In the first reduction of a servo, this wheel is driven by a 9-tooth motor pinion of module 0.3, 20° pressure angle and profile shift +0.3, at a centre distance of 7.95 mm. It sits fast on the stub of a smaller steel pinion, 3.53 mm across the cut-down teeth and 1.0 mm long, and passes on 35 mN·m in a stall. Taking the stub's lower end as zero, the motor pinion's teeth span −0.6 to 1.1 mm and the next wheel passes overhead at 1.2 mm. The pair turns at up to 6,750 rpm in grease; output is 3,000 servos a year with one wheel each.

The tooth count follows from the centres: 2 × 7.95 / 0.3 − 9 = 44, a ratio of 4.9. I give the wheel a shift of −0.3 to balance the pinion's, which makes it 13.62 mm across.

The motor side pushes with 5.6 N. On a 1.0 mm face that bends the teeth at about 5.6 / (1.0 × 0.3 × 0.35) = 53 MPa, so brass is enough and nothing needs hardening. The same 1.0 mm fills the stub and leaves 0.2 mm under the next wheel.

The bore is a plain round 3.5 mm, 0.03 mm smaller than the stub. The stub's tooth stumps press into the soft brass and carry the 35 mN·m, which is 20 N at that radius, without a key. A flat disc with one hole can be turned, reamed and hobbed simply.

CAD program (build123d, mm):

```python
"""First wheel."""

import math
from build123d import *

STAGES = [
    (0.3, 9, 44, 0.3, 0.018),
    (0.3, 12, 45, 0.4, 0.018),
    (0.3, 12, 45, 0.4, 0.012),
    (0.4, 13, 40, 0.3, 0.008),
]
PRESSURE_ANGLE = 20
WHEELS = [dict(module=m, teeth=large, shift=-shift, backlash=backlash) for m, small, large, shift, backlash in STAGES]
FIRST_FACE = 1.0
SMALL_STUB_D = 3.5


def tip_d(module, teeth, shift, **_):
    return module * (teeth + 2 + 2 * shift)


def toothed(module, teeth, shift, backlash):
    """Outline of an involute gear, with one tooth on +X."""
    alpha = math.radians(PRESSURE_ANGLE)
    pitch_r = module * teeth / 2
    base_r, root_r = pitch_r * math.cos(alpha), pitch_r - module * (1.25 - shift)
    tip_r = tip_d(module, teeth, shift) / 2
    thickness = module * (math.pi / 2 + 2 * shift * math.tan(alpha)) - backlash

    def half_angle(r):
        roll = math.acos(min(base_r / r, 1))
        return thickness / (2 * pitch_r) + math.tan(alpha) - alpha - math.tan(roll) + roll

    def point(r, angle):
        return r * math.cos(angle), r * math.sin(angle)

    radii = [root_r + (tip_r - root_r) * k / 5 for k in range(6)]
    rising, falling = [point(r, -half_angle(r)) for r in radii], [point(r, half_angle(r)) for r in reversed(radii)]
    step = math.tau / teeth
    with BuildLine(mode=Mode.PRIVATE) as tooth:
        Spline(rising)
        ThreePointArc(rising[-1], point(tip_r, 0), falling[0])
        Spline(falling)
        ThreePointArc(falling[-1], point(root_r, step / 2), point(root_r, step - half_angle(root_r)))
    return Face(Wire([edge.rotate(Axis.Z, 360 * k / teeth) for k in range(teeth) for edge in tooth.edges()]))


teeth = WHEELS[0]
face = FIRST_FACE
bore = SMALL_STUB_D

with BuildPart() as gear:
    extrude(toothed(**teeth), face, dir=(0, 0, 1))
    Hole(bore / 2)

result = gear.part
```
